A solid state relay on the floor of a bath's cabinet switches the 115 V compressor. It needs a cover, as hands come near it when a side panel is off, and cold tubes above it may drip. Sizes are from the relay's middle, at floor level.

- The relay is 45 mm wide, 60 long and 23 high.
- Its push-on tabs lie 14 mm up and point to front and rear. Their tips are 38 mm from the middle, their outer edges 16 mm to either side. The terminal screws reach 18 mm up.
- Wires are plugged on from front and rear with the cover in place.
- Bare live metal needs at least 8 mm to the cover.
- The floor is earthed steel with two M4 threads, 37 mm to the left and right of the middle.
- Room: 54 mm up; 48 to each side, but 43 above 6 mm.
- Yearly number: 1,500.

The cover is a channel of 1 mm galvanised sheet, laser-cut and bent, with a foot along each side. Steel screwed to the earthed floor is itself earthed, so a loose live wire that touches it can't leave it live.

Both ends are open, because the wires are plugged there. The channel is 76 mm long and so roofs the tabs right to their tips, but no further: 76 / 2 - 38 = 0 mm. A finger at an open end can therefore touch a live tab. So the wiring's designer is asked for fully insulated 6.3 mm receptacles on both mains wires. These still leave the terminal screws bare, which are 8 mm across and 24 mm from the middle, so only 38 - 24 - 4 = 10 mm inside the end and within a finger's reach. The bath must therefore also be unplugged before a side panel comes off, and the panels' designer is asked for a label on the outside of each that says so.

From a plain level roof, drips would run off at the ends as well as at the sides, and fall on the plugs. The roof therefore has a lip at each end, turned up 6 mm between the side bends, that sends them to the sides. The 1 mm reliefs beside each lip can let a drip through, but only 28 - 2.5 - 1 = 24.5 mm or more from the middle, which is 24.5 - 16 = 8.5 mm outside the tabs. With the lips the hood is 36 + 6 = 42 mm high, within the 54 mm there.

Without the lips, the hood is 56 mm wide and 36 high outside. That leaves 27 - 16 = 11 mm from the tabs to the walls and 35 - 18 = 17 mm from the terminal screws to the roof, both above the 8 mm asked for.

The feet reach 44 mm from the middle. Each has one 4.5 mm hole at 37 mm, where an 8 mm screw head lies flat, clear of bend and edge. All six bends have the same 1.5 mm radius.

The part in CadQuery (millimetres):

```python
"""Relay hood."""

import cadquery as cq

THIN = 1
BEND_R = 1.5
CLEAR = {3: 3.4, 4: 4.5}

HOOD_W = 56
HOOD_H = 36
HOOD_L = 76
HOOD_SCREW = 37
LIP_H = 6  # above the roof
RELIEF = 1  # beside the lips and behind their bends

bend = BEND_R + THIN
outer = HOOD_W / 2
inner = outer - THIN
tip = inner + 17
end = HOOD_L / 2

# half of the bent sheet, from the middle of the roof to the tip of the foot
hood = (
    cq.Workplane("XZ")
    .moveTo(0, HOOD_H)
    .lineTo(outer - bend, HOOD_H)
    .tangentArcPoint((outer, HOOD_H - bend), relative=False)
    .lineTo(outer, bend)
    .tangentArcPoint((outer + BEND_R, THIN), relative=False)
    .lineTo(tip, THIN)
    .lineTo(tip, 0)
    .lineTo(inner + bend, 0)
    .tangentArcPoint((inner, bend), relative=False)
    .lineTo(inner, HOOD_H - bend)
    .tangentArcPoint((outer - bend, HOOD_H - THIN), relative=False)
    .lineTo(0, HOOD_H - THIN)
    .close()
    .extrude(HOOD_L / 2, both=True)
    .edges("|Z and >X")
    .fillet(2)
)
hood = hood.mirror("YZ", union=True)

# the roof's ends are turned up between the side bends, to keep drips off the plugs
notches = (
    cq.Workplane("XY", origin=(0, 0, HOOD_H))
    .pushPoints([(0, -end), (0, end)])
    .rect(HOOD_W - 2 * bend, 2 * (bend + RELIEF))
    .extrude(2 * THIN, both=True)
)
lip = (
    cq.Workplane("YZ")
    .moveTo(end - bend - RELIEF, HOOD_H - THIN)
    .lineTo(end - bend, HOOD_H - THIN)
    .tangentArcPoint((end, HOOD_H + BEND_R), relative=False)
    .lineTo(end, HOOD_H + LIP_H)
    .lineTo(end - THIN, HOOD_H + LIP_H)
    .lineTo(end - THIN, HOOD_H + BEND_R)
    .tangentArcPoint((end - bend, HOOD_H), relative=False)
    .lineTo(end - bend - RELIEF, HOOD_H)
    .close()
    .extrude(outer - bend - RELIEF, both=True)
    .edges("|Y and >Z")
    .fillet(2)
)
hood = hood.cut(notches).union(lip).union(lip.mirror("XZ"))

screws = (
    cq.Workplane("XY")
    .pushPoints([(-HOOD_SCREW, 0), (HOOD_SCREW, 0)])
    .circle(CLEAR[4] / 2)
    .extrude(2.5, both=True)
)

result = hood.cut(screws)
```
